Two thin leads run through a robot's hollow wrist to the tool. They need a smooth, grease-tight way past the gears, which turns with the tool flange.

Distances go rearward from a shoulder inside the flange.
- Flange: bore 55 mm from 0 to 8, which must hold the part without screws. Beyond the shoulder the way goes on at 50 mm.
- From 8 to 55 it passes a bearing ring and a gear, both with 55 mm bores, and must slide through them at assembly.
- At 91, a screw head stands 28.6 mm from the axis.
- From 140 to 148, a lip seal for a 55 mm shaft runs on it, at up to 550°/s.
- A mouthpiece is pressed into its rear end, behind the seal.
- 60 a year.

The lip seal wants steel, and the screw head leaves no room for a thick wall. I turn it from C45 tube and blacken it.

The bore is 50 mm, like the flange's, so the leads meet no step. The outside is 54.96 mm, which slides through gear and bearing, suits the seal and clears the screw head by 1.1 mm. That leaves a wall of 2.5 mm, enough for a part that carries only its own weight and the seal's drag.

Only the front 7 mm are larger, at 55.09 mm. They are pressed into the flange with 0.09 mm of interference, and a short taper leads up to them. So the press fit bites only at the front, and the rest slides into place. The taper lies from 7 to 8, still inside the flange. From 8 to 9 it would lie in the bearing ring, and for 0.7 mm it would be up to 0.09 mm too large for that bore. The length is 152 mm, which ends 4 mm behind the seal and leaves its mouth free for the mouthpiece.

The seal's lip has to pass over that rear end at assembly. A plain chamfer of 0.5 mm at 45° would only come down to 54 mm; a relaxed lip can be narrower than that, and would catch and tear. So this outer edge has a smooth lead-in 2.5 mm long at 30° to the axis, down to 52.1 mm, which still ends 1.5 mm short of the seal.

CAD program (CadQuery, mm):

```python
"""J6 cable tube. Its rear end lies on z = 0 and z rises forward, so the shoulder in the flange is at z = 152."""

import cadquery as cq

PLAY = 0.04
CHAMFER = 0.5

# Corners (diameter, z) with z rising, outside and inside
OUTSIDE = [(52.1, 0), (55 - PLAY, 2.5), (55 - PLAY, 144), (55.09, 145), (55.09, 152)]  # smooth lead-in for the seal's lip at the rear, press fit at the front
INSIDE = [(50, 0), (50, 152)]

result = (
    cq.Workplane("XZ")
    .polyline([(d / 2, z) for d, z in OUTSIDE + INSIDE[::-1]])
    .close()
    .revolve(360, (0, 0), (0, 1))
    .faces(">Z")
    .edges()
    .chamfer(CHAMFER)
    .faces("<Z")
    .edges(cq.selectors.RadiusNthSelector(0))
    .chamfer(CHAMFER)
)
```
